This plate hangs a spin coater's motor in its plastic housing and carries a fixed seal on top. 400 are needed a year.

Positions are from the spindle axis:

- Housing: a flat seat 104.2 mm across, open inside 76 mm, with M4 threaded inserts on radius 45 at 0, 90, 180 and 270°.
- Motor, below: 57 mm body with a 27.96 mm pilot that must be centred; M4 threads on radius 23.5, at 45° to the inserts.
- Seal, above: lies flat on the plate and is held by four M3 screws on radius 19, in line with the inserts. Its underside has room for the heads of the housing's screws, but not for the motor's.
- Purge gas: an M5 fitting with 4 mm of thread comes from below at radius 33.3, 135°.
- Load: the 1.9 kg spindle, plus a rotating side pull of up to 30 N acting 72 mm above the plate's underside.
- The motor is earthed, and earths any metal screwed to it. Solvent vapour may reach the plate when the seal is off.

The load is modest: 30 N at 72 mm is 2.2 N m, or about 24 N on a pair of opposite screws 90 mm apart. What counts is a true centre and threads that last. Plastic would creep under the motor's screws, so the plate is 304 stainless, which also stands the vapour.

It is a 104 mm disc, laser-cut from 4 mm sheet. That thickness gives the M5 fitting all of its 4 mm thread and lets the M3 screws bite directly, without nuts.

A laser edge is too rough to locate a motor. The centre is therefore bored to 28 mm, 0.04 mm over the pilot, and the holes are drilled from the same zero.

The motor's M4 screws are countersunk, so that the seal can lie flat over them. The housing's screws pass through plain 4.5 mm holes. The disc has 0.1 mm play all round in its seat.

The part in CadQuery (millimetres):

```python
"""Deck."""

import cadquery as cq

PILOT_D = 28
DECK_R = 52
DECK_T = 4
DECK_SCREW_R = 45
MOTOR_SCREW_R = 23.5
FEED_R = 33.3
FEED_ANGLE = 135
HUB_SCREW_R = 19
CLEARANCE = {2.5: 2.9, 3: 3.4, 4: 4.5, 5: 5.5, 6: 6.6}
SUNK_HEAD = {3: (6.3, None), 4: (8.96, 2.5)}  # diameter, and key if it has no cross recess
DECK_SCREW = (4, 12)

deck = (
    cq.Workplane("XY")
    .circle(DECK_R)
    .circle(PILOT_D / 2)
    .extrude(DECK_T)
    .faces(">Z")
    .workplane(origin=(0, 0, DECK_T))
    .polarArray(DECK_SCREW_R, 0, 360, 4)
    .hole(CLEARANCE[DECK_SCREW[0]])
    .polarArray(MOTOR_SCREW_R, 45, 360, 4)
    .cskHole(CLEARANCE[4], SUNK_HEAD[4][0], 90)
    .polarArray(HUB_SCREW_R, 0, 360, 4)
    .hole(3)
    .polarArray(FEED_R, FEED_ANGLE, 360, 1)
    .hole(5)
)

result = deck
```
